- Body of a one-hand pipe wrench: grip, and housing for a sliding jaw. 50,000 a year.
- Datum: X on the jaw's shank, zero at the adjusting nut's middle, jaws at −X, mouth side −Y.
- Shank: 19 x 9.6 mm, reaching x = 52; rocks 3° each way about x = −10.
- Nut: Ø25 x 13.5 mm, thumb-turned, tilts with the shank.
- Fixed jaw: base 28.5 x 18 mm, inner corner (−44.6, −12.3), turned 3°. Tongue 4.8 thick, 10.6 deep, on the outer 14.3 mm. Rivet 3.5 mm, grip 24, 5.3 deep and 19.6 out from that corner.
- Two springs, 9 mm wide: feet at y = 17, x −35 to −17; and y = −17.6, x −38.5 to −20.5.
- Loads: 300 N toward −Y at x = 130; 5.3 kN between fixed jaw and nut; 1.8 kN sideways from each jaw.
- Tail: 6 mm peg, 17.5 mm label loop.
- Wet, muddy, dropped.

The long flat passage and two blind spring recesses point to a casting with one core. Ductile iron takes knocks that would crack grey iron. The mould parts on the middle plane, with 2° of draft on the outline.

The passage is 10.4 mm thick. Its front wall has a ridge at x = −10 that takes the sideways force, and the walls flare 3° from there to stop the rocking jaw.

The nut's notch is milled 14.8 mm long. That leaves 0.65 mm at each end, as much as the nut's rim moves at 3° (12.5 x sin 3°).

The fixed jaw gets a milled seat with a step at its inner end, so drag goes into iron and not into the rivet. The tongue's slot is 5 mm wide and 12.5 deep, so the jaw beds on the seat and not on its tongue.

The grip is an I-beam with a 4.6 mm web, which keeps metal in the flanges where bending needs it. A slot about 23 mm long at the tail takes peg and label.

CAD program (CadQuery, mm):

```python
"""Handle."""

import cadquery as cq
from math import cos, degrees, radians, sin, sqrt, tan

THREAD_D = 19
ROCK = 3  # swing of the hook jaw each way
NUT_D = 25
NUT_L = 13.5
HANDLE = [(-48, -12.5, 8), (-45, -40.7, 2.5), (13.5, -42.3, 6), (18.5, -40.4, 6), (170.5, -44.5, 4), (175.9, -36, 4),
          (170.5, -27.6, 3), (123, -20.5, 100), (99, -24.6, 35), (31, -17.3, 16), (16, -2.5, 4), (8.4, -2.5, 2.2),
          (5.8, -11.9, 2), (-5.7, -11.9, 2), (-5.7, 10.6, 4), (-14.5, 21, 5), (-37.5, 21, 5)]
CAST_DRAFT, EDGE_R, RIM_R = 2, 1.5, 1
SIDE_ROWS = [(-60, 9.6), (-20, 9.6), (20, 9.6), (60, 7.6), (100, 6.5), (140, 6.3), (180, 6.3)]  # x, half thickness at the back
SIDE_FRONT = 5.8  # half thickness beyond the front edge
CHEEK = [(-70, -48, 0), (-27.5, -48, 0), (-17, -19.5, 8), (-16, 12.5, 6), (-24, 25, 0), (-70, 25, 0)]
CHEEK_FRONT, CHEEK_BACK, CHEEK_RAMP, CHEEK_R = 9, 11, 35, 2
PAD = [(-41.8, -36.3, 1.5), (-34.8, -36.3, 1.5), (-28.3, 15.7, 1.5), (-34.2, 15.7, 1.5), (-43, -14.5, 3)]
PAD_Z, PAD_H, PAD_DRAFT = 12, 3.2, 30
RECESS_Z, RECESS_DRAFT = 6, 28  # the pocket and the web are outlined at this height
POCKET = [(-14.5, -37.2, 0), (18, -37.8, 0), (8.3, -23.3, 0), (-9, -22.5, 0)]
WEB = [(25.5, -36.7, 6), (141, -40.3, 0), (143.5, -35, 0), (153, -35, 0), (153, -28.6, 0), (123, -23.8, 90), (99, -27.9, 40), (27.5, -22.8, 7), (16.5, -13, 0), (16, -20, 3)]
WEB_T = 4.6
WEB_RAMP = cq.Plane((28.5, -30, WEB_T / 2), (1, 0, -0.25), (0.25, -0.03, 1))  # the web thickens toward the lugs
HANG_SLOT = [(149.5, -39.3, 1.5), (167, -39.8, 1.5), (169.7, -35.8, 1.5), (166.8, -31.7, 1.5), (149.3, -29.2, 1.5), (146, -33.5, 1.5)]
SLOT_DRAFT, SLOT_R = 12, 0.8
NUT_PLAY = 0.65  # at each face, so that the nut can tilt with the jaw
NUT_FACE, NOTCH_FLOOR, NOTCH_R = -NUT_L / 2 - NUT_PLAY, -NUT_D / 2 - 1, 1.5  # the milled notch; the nut bears on its face toward the jaws
PASSAGE_W, PASSAGE_R, CORE_FROM, CORE_TO = 10.4, 0.8, -60, 40
FULCRUM_X, THROAT_Y = -10, 10.3  # the jaw rocks on a ridge of the front wall; the back wall stands clear of it there
MOUTH_X, MOUTH_FLARE = -43, 5.5  # the front wall ends in a bevel, so that the heel seat's step stands on the two cheeks alone
CHANNEL_X, CHANNEL_Y = -4.5, 11.6
LEAF_T = 0.6
LEAF_FOLD_R = 2.4
LEAF_BASE = 15
LEAF_ARM = 8
LEAF_RISE = 14
LEAF_CROWN_R = 8
LEAF_H = ((LEAF_FOLD_R + LEAF_T) * (1 + cos(radians(LEAF_RISE))) + LEAF_ARM * sin(radians(LEAF_RISE))
          + (LEAF_CROWN_R + LEAF_T) * (1 - cos(radians(LEAF_RISE))))
LEAF_CROWN_X = (LEAF_CROWN_R - LEAF_FOLD_R) * sin(radians(LEAF_RISE)) + LEAF_ARM * cos(radians(LEAF_RISE))
LEAF_PLAY, RECESS_R = 0.4, 1.2
BACK_SQUEEZE = 0.6  # the back spring is squeezed this much more, nearer the fulcrum: it keeps the shank on that ridge and the teeth on the pipe
BACK_LEAF = (-32, THREAD_D / 2 + LEAF_H - BACK_SQUEEZE)
FRONT_LEAF = (-23.5, -THREAD_D / 2 - LEAF_H)
SEAT_ANGLE = 3
SEAT = cq.Location((-44.6, -12.3, 0), (0, 0, 1), SEAT_ANGLE)
HEEL_L = 28.5
HEEL_H = 8
HEEL_SLOT_W = 5
HEEL_SLOT_DEPTH = 12.5
HEEL_SLOT_L = 18.5
RIVET_AT = (5.3, -19.6)
RIVET_HOLE = 3.6


def outline(corners, z=0, inset=0):
    """The edges at height z through corners (x, y, radius), moved inward by inset."""
    points = [cq.Vector(x, y, z) for x, y, r in corners]
    before, after = points[-1:] + points[:-1], points[1:] + points[:1]
    area = sum(a.x * b.y - a.y * b.x for a, b in zip(points, after))
    up = cq.Vector(0, 0, 1 if area > 0 else -1)
    arcs = []
    for a, p, b, (x, y, r) in zip(before, points, after, corners):
        u, v = (p - a).normalized(), (b - p).normalized()
        spread = 1 + u.dot(v)
        corner = p + up.cross(u + v) * (inset / spread)
        if r:
            r += -inset if up.dot(u.cross(v)) > 0 else inset
        reach = r * u.cross(v).Length / spread
        middle = corner + (v - u).normalized() * (r * (sqrt(2 / spread) - 1))
        arcs.append((corner - u * reach, middle, corner + v * reach))
    edges = []
    for arc, following, (x, y, r) in zip(arcs, arcs[1:] + arcs[:1], corners):
        if r:
            edges.append(cq.Edge.makeThreePointArc(*arc))
        edges.append(cq.Edge.makeLine(arc[2], following[0]))
    return edges


def level_face(edges):
    """The flat face within these edges."""
    return cq.Face.makeFromWires(cq.Wire.assembleEdges(edges))


def flank(low, high):
    """The flat or conical face between an edge of a prism's lower outline and the same edge of its upper one."""
    a, b = low.startPoint(), high.startPoint()
    if low.geomType() == "LINE":
        return cq.Face.makeFromWires(cq.Wire.makePolygon([a, low.endPoint(), high.endPoint(), b], close=True))
    start, end = low.tangentAt(0), low.tangentAt(1)
    axis = start.cross(end).normalized()
    inward = axis.cross(start)
    center = a + inward * low.radius()
    profile = cq.Wire.makePolygon([a, b, b + inward * high.radius(), center], close=True)
    sector = cq.Solid.revolve(profile, [], degrees(start.getAngle(end)), center, center + axis)
    return cq.Workplane(obj=sector).faces("%CONE").val()


def drafted(corners, level, low, high, angle, r=0):
    """A prism from low to high, outlined at a level, whose top edge is rounded by r. It narrows upward, or widens if the angle is negative."""
    bottom, top = [outline(corners, z, (z - level) * tan(radians(angle))) for z in (low, high)]
    faces = [level_face(bottom), level_face(top)] + [flank(a, b) for a, b in zip(bottom, top)]
    prism = cq.Workplane(obj=cq.Solid.makeSolid(cq.Shell.makeShell(faces)))
    return prism.faces(">Z").edges().fillet(r) if r else prism


def facing(part, low, high):
    """The faces whose normals have a Z between low and high."""
    return [face for face in part.faces().vals() if low <= face.normalAt().z <= high]


def edges_of(faces, shared):
    """The edges between these faces (shared), or round them."""
    edges = [e for face in faces for e in face.Edges()]
    if shared:
        return [e for i, e in enumerate(edges) if any(e.isSame(other) for other in edges[:i])]
    return [e for e in edges if sum(e.isSame(other) for other in edges) == 1]


def side_section(x, front, back):
    """Half a section of the handle, wider than its outline: level at the back, falling toward the front."""
    return (
        cq.Workplane("YZ", origin=(x, 0, 0))
        .bezier([(-50, front), (-20, back), (-5, back), (26, back)])
        .lineTo(26, 0)
        .lineTo(-50, 0)
        .close()
    )


def recess(corners, ramp=None):
    """A hollow in the handle's side, down to the web."""
    hollow = drafted(corners, RECESS_Z, WEB_T / 2, WEB_T / 2 + 8, -RECESS_DRAFT)
    if ramp:
        hollow = hollow.cut(cq.Workplane(ramp).rect(400, 400).extrude(-20))
    sharp = [cq.Vertex.makeVertex(x, y, RECESS_Z) for x, y, r in corners if not r]
    hollow = hollow.edges().filter(lambda e: any(e.distance(v) < 1e-3 for v in sharp)).fillet(EDGE_R)
    if ramp:
        hollow = hollow.newObject(edges_of(facing(hollow, -1.1, -0.9), True)).fillet(10)
    return hollow.newObject(edges_of(facing(hollow, -1.1, -0.9), False)).fillet(RIM_R)


def cut_rounded(body, hollow, r):
    """The body less a hollow, with the hollow's upper rim rounded by r."""
    skins = hollow.shells().vals(), body.shells().vals()

    def on_rim(edge):
        middle = edge.positionAt(0.5)
        point = cq.Vertex.makeVertex(*middle.toTuple())
        return middle.z > 1 and all(any(shell.distance(point) < 1e-3 for shell in skin) for skin in skins)

    return body.cut(hollow).edges().filter(on_rim).fillet(r)


def handle_body():
    """The outside of the casting."""
    ramp = cq.Vector(cos(radians(CHEEK_RAMP)), 0, -sin(radians(CHEEK_RAMP)))
    cheek_plan = level_face(outline(CHEEK, CHEEK_BACK + 0.5))
    cheek = (
        side_section(CORE_FROM, CHEEK_FRONT, CHEEK_BACK)
        .extrude(-CORE_FROM)
        .intersect(cq.Workplane(obj=cq.Solid.extrudeLinear(cheek_plan, ramp * 25)))
    )
    sides = cq.Solid.makeLoft([side_section(x, SIDE_FRONT, back).val() for x, back in SIDE_ROWS])
    body = cq.Workplane(obj=sides).union(cheek).intersect(drafted(HANDLE, 0, 0, PAD_Z, CAST_DRAFT))
    across = [e for e in edges_of(facing(body, 0.6, 1.1), True) if abs(e.tangentAt(0.5).y) > 0.6]
    body = body.newObject(across).fillet(CHEEK_R)
    body = body.newObject(edges_of(facing(body, 0.6, 1.1), False)).fillet(EDGE_R)
    for hollow in recess(POCKET), recess(WEB, WEB_RAMP):
        body = cut_rounded(body, hollow, RIM_R)
    body = cut_rounded(body, drafted(HANG_SLOT, 0, 0, PAD_Z, -SLOT_DRAFT), SLOT_R)
    body = body.union(drafted(PAD, PAD_Z, PAD_Z - PAD_H, PAD_Z, PAD_DRAFT, RIM_R))
    return body.mirror("XY", union=True)


def handle_core():
    """The passage: flared walls that stop the rocking jaw, a throat with the fulcrum, a channel between the lugs, and a recess for each spring."""
    def wall(x):
        return THREAD_D / 2 + 0.05 + abs(x - FULCRUM_X) * tan(radians(ROCK))

    bevel, throat = -wall(MOUTH_X) - MOUTH_FLARE, BACK_LEAF[0] + LEAF_CROWN_X
    front = [(CORE_FROM, bevel, 0), (MOUTH_X - MOUTH_FLARE, bevel, 2), (MOUTH_X, -wall(MOUTH_X), 2), (FULCRUM_X, -wall(FULCRUM_X), 20), (0, -wall(0), 0)]
    back = [(0, THROAT_Y, 0), (throat, THROAT_Y, 20), (CORE_FROM, wall(CORE_FROM), 0)]
    channel = [(CHANNEL_X, -CHANNEL_Y, 0), (CORE_TO, -CHANNEL_Y, 0), (CORE_TO, CHANNEL_Y, 0), (CHANNEL_X, CHANNEL_Y, 0)]
    fold, tip = -LEAF_FOLD_R - LEAF_T - LEAF_PLAY, LEAF_BASE + LEAF_PLAY + RECESS_R
    seat = [(fold, 0, LEAF_FOLD_R), (tip, 0, RECESS_R), (tip, 2 * LEAF_H, 0), (fold, 2 * LEAF_H, 0)]
    back_seat = [(BACK_LEAF[0] + x, BACK_LEAF[1] - y, r) for x, y, r in seat]
    front_seat = [(FRONT_LEAF[0] - x, FRONT_LEAF[1] + y, r) for x, y, r in seat]
    core = drafted(front + back, 0, 0, PASSAGE_W / 2, 1, PASSAGE_R)
    for plan in channel, back_seat, front_seat:
        core = core.union(drafted(plan, 0, 0, PASSAGE_W / 2, 1, PASSAGE_R))
    return core.mirror("XY", union=True)


handle = handle_body().cut(handle_core())

# Seat, slot and rivet hole for the heel jaw
heel_seat = cq.Workplane(cq.Plane(SEAT)).center(-HEEL_H / 2, -HEEL_L).box(HEEL_H, 2 * HEEL_L, 3 * PAD_Z)
heel_slot = (
    cq.Workplane(cq.Plane(SEAT * cq.Location((0, HEEL_SLOT_L - HEEL_L, 0), (1, 0, 0), 90)))
    .slot2D(2 * HEEL_SLOT_DEPTH, HEEL_SLOT_W)
    .extrude(HEEL_L)
)
rivet_hole = cq.Workplane(cq.Plane(SEAT)).center(*RIVET_AT).circle(RIVET_HOLE / 2).extrude(2 * PAD_Z, both=True)
handle = handle.cut(heel_seat).cut(heel_slot).cut(rivet_hole)

# Notch for the nut
notch = (
    cq.Workplane("XY")
    .center(0, NOTCH_FLOOR + NUT_D)
    .rect(-2 * NUT_FACE, 2 * NUT_D)
    .extrude(PAD_Z, both=True)
    .edges("|Z")
    .fillet(NOTCH_R)
)
handle = handle.cut(notch)

result = handle
```
